A frameless motor in an exoskeleton's joint drive needs a shell that holds its stator and one shaft bearing. Datum: motor axis, with z 0 at the drive's mounting face.
- Drive housing: 60 mm bore, open from z 40 to a flat rim at z 44; M3 threads at radius 35, four at 45°, screwed from above.
- Stator: 60 mm outside, core z 53 to 67, windings 54 mm across and 3 mm beyond each end. Motor torque reaches 1 N m.
- Bearing 6900 (10 × 22 × 6), z 42 to 48, put in from above. The shaft goes on down to a belt pulley that pulls with about 90 N.
- A lid, 80 mm across, closes the top at z 72 with a 60 mm spigot 1.5 high and takes the same four screws.
- The stator's 3 mm lead leaves toward the joint (−x) at z 51.
- The drive's plastic cover, whose top is at z 66, has an 81 mm opening round it.
- Heat from the windings must get out.
- Make 120 a year.

Rotor and stator must share an axis, so spigot, bearing seat and stator bore belong to one turned piece. Aluminium 6061-T6 also carries the windings' heat to the outside. The screw holes and the lead hole are drilled afterwards.

The body is 80 mm across, which leaves 0.5 mm to the cover all round. With a 60 mm bore the wall is 10 mm thick, and the long M3 screws run inside it with 3.3 mm of metal on either side. They clamp lid, can and housing together.

The stator rests on a step at z 53; below it the bore narrows to 57, which leaves room for the windings. The stator has 0.04 mm of play in its bore and must be glued in, as nothing else keeps it from turning: 1 N m is 33 N at its rim, or 0.013 MPa over the core's 2640 mm². The bearing sits in a 22 mm seat in the floor, on a 1 mm lip. The belt pulls close beneath it.

The lead hole is 5 mm, at z 51. The rim is left whole. A notch in it, 26 wide and 5 deep, would lie above the cover: a gap of 26 by 3.5 mm under the lid's spigot would stay open to the windings, and iron chips could reach the rotor's magnets and jam it. The lead has its own hole and the heat leaves through the wall, so nothing needs a notch.

The part in CadQuery (millimetres):

```python
"""Motor can."""

import math
import cadquery as cq


def circle_of(count, radius, start=0, x=0):
    return [polar(radius, start + 360 * k / count, x) for k in range(count)]


def polar(radius, angle, x=0):
    return (x + radius * math.cos(math.radians(angle)), radius * math.sin(math.radians(angle)))


CLEAR = {3: 3.4, 4: 4.5, 5: 5.5, 6: 6.6, 8: 9}  # clearance drills, ISO 273 medium
SLIP = 0.04
LEAD = 0.5  # lead-in chamfer
BAND = 44
CAN_R = 40
CAN_TOP = 72
CAN_LEAD_Z = 51
CAN_SCREWS = circle_of(4, 35, 45)
CAN_LEAD_D = 5
STATOR_D = 60
STATOR_Z = 53
MOTOR_BEARING_Z = 42
CAN = ((9.5, 41, 0.3), (STATOR_D / 2 - SLIP / 2, 41, LEAD), (STATOR_D / 2 - SLIP / 2, BAND), (CAN_R, BAND, 0.3), (CAN_R, CAN_TOP, 0.3), (STATOR_D / 2 + SLIP / 2, CAN_TOP, LEAD),
       (STATOR_D / 2 + SLIP / 2, STATOR_Z), (28.5, STATOR_Z), (28.5, 48), (11, 48, LEAD), (11, MOTOR_BEARING_Z), (9.5, MOTOR_BEARING_Z))


def chamfered(profile):
    """The corner points of a turned profile, its chamfers worked out."""
    points = []
    for before, (r, z, *size), after in zip([profile[-1], *profile], profile, [*profile[1:], profile[0]]):
        for other in (before, after) if size else ():
            share = size[0] / math.dist((r, z), other[:2])
            points.append((r + share * (other[0] - r), z + share * (other[1] - z)))
        points += [] if size else [(r, z)]
    return points


CAN_LEAD = (-CAN_R, 0, CAN_LEAD_Z)

can = cq.Workplane("XZ").polyline(chamfered(CAN)).close().revolve(360, (0, 0, 0), (0, 1, 0))
screws = (
    cq.Workplane("XY", origin=(0, 0, BAND))
    .pushPoints(CAN_SCREWS)
    .circle(CLEAR[3] / 2)
    .extrude(CAN_TOP - BAND)
)
lead = cq.Workplane("YZ", origin=CAN_LEAD).circle(CAN_LEAD_D / 2).extrude(14)

result = can.cut(screws).cut(lead)
```
